Two uprights at the back of a delivery robot join its deck to the frame that carries the lid. Each year we need 120.

Heights are from the deck's top face. The frame's underside is at 394 mm. Deck and frame are 3 mm sheet, each with a 6.6 mm hole on the upright's axis, reached from below the deck and from above the frame.

A stay from the lid's hinge also ends here. Its flat tab, 3 mm thick with a 6 mm hole, lies against the front of the upright at a height of 135 mm. The stay's leg runs past on one side, 12.3 mm from the axis.

If the lid jams, the stay pulls upward with 350 N. The uprights also set the height of the frame, on which the lid must seal. Some damp reaches them.

This is a spacer that must also take a pull, so a solid round bar with threaded ends is enough: no welding, no flanges. I take 6061-T6 bar of 19.05 mm as it comes. Its radius of 9.5 mm leaves 2.8 mm to the stay's leg, and its end faces stand broadly on the thin sheets.

It is sawn to 394 mm; this length sets the lid's height, so it is the dimension to hold. Each end has an M6 thread 16 mm deep. An M6 × 16 screw through the sheet then engages about 13 mm, twice its diameter, which suits aluminium.

For the stay, an M5 thread runs right across the bar at 135 mm. Through-tapping is easier than a blind hole. It leaves about 285 - 95 = 190 mm² of section, where 350 N gives less than 2 MPa of straight pull. But the stay pulls at the bar's front face, 9.5 mm off the axis, and so bends it with up to 3.3 N m. With a section modulus of about 380 mm³ at the hole, that adds 9 MPa. The 11 MPa in all is still little for 6061-T6, which yields at about 240 MPa.

CAD program (build123d, mm):

```python
"""Rear post."""

from build123d import *

UP, DOWN = (Align.CENTER, Align.CENTER, Align.MIN), (Align.CENTER, Align.CENTER, Align.MAX)
SHEET = 3.04
PITCH = {2: 0.4, 3: 0.5, 4: 0.7, 5: 0.8, 6: 1.0, 8: 1.25, 10: 1.5}
CHASSIS_TOP = 282
DECK_Z = CHASSIS_TOP + SHEET
BAND_TOP = 679
POST_D = 19.05
POST_THREAD = 16
LONG_POST_L = BAND_TOP - DECK_Z
STAY_Z = 420


def frame(origin, x_dir, z_dir):
    return Plane(origin, x_dir, z_dir).location


def turned(profile):
    """The half section (radius, z) of a turned piece."""
    with BuildSketch(Plane.XZ) as section:
        Polygon(*profile, align=None)
    return section.sketch


def tap_drill_depth(size, depth):
    return depth + 3 * PITCH[size]


def blind_thread(size, depth):
    """A tapped hole from z = 0 down, with its core hole and the drill's point."""
    core, deep = (size - PITCH[size]) / 2, tap_drill_depth(size, depth)
    with BuildPart() as hole:
        revolve(turned([(0, 0), (size / 2, 0), (size / 2, -depth), (core, -depth), (core, -deep), (0, -deep - 0.6 * core)]), Axis.Z)
    return hole.part


def post(length):
    with BuildPart() as bar:
        Cylinder(POST_D / 2, length, align=UP)
        with Locations(Pos(0, 0, length), Rot(180, 0, 0)):
            add(blind_thread(6, POST_THREAD), mode=Mode.SUBTRACT)
    return bar.part


STAY_HOLE = frame((0, -POST_D / 2, STAY_Z - DECK_Z), (1, 0, 0), (0, -1, 0))

with BuildPart() as bar:
    add(post(LONG_POST_L))
    with Locations(STAY_HOLE):
        Cylinder(2.5, POST_D, align=DOWN, mode=Mode.SUBTRACT)  # M5

result = bar.part
```
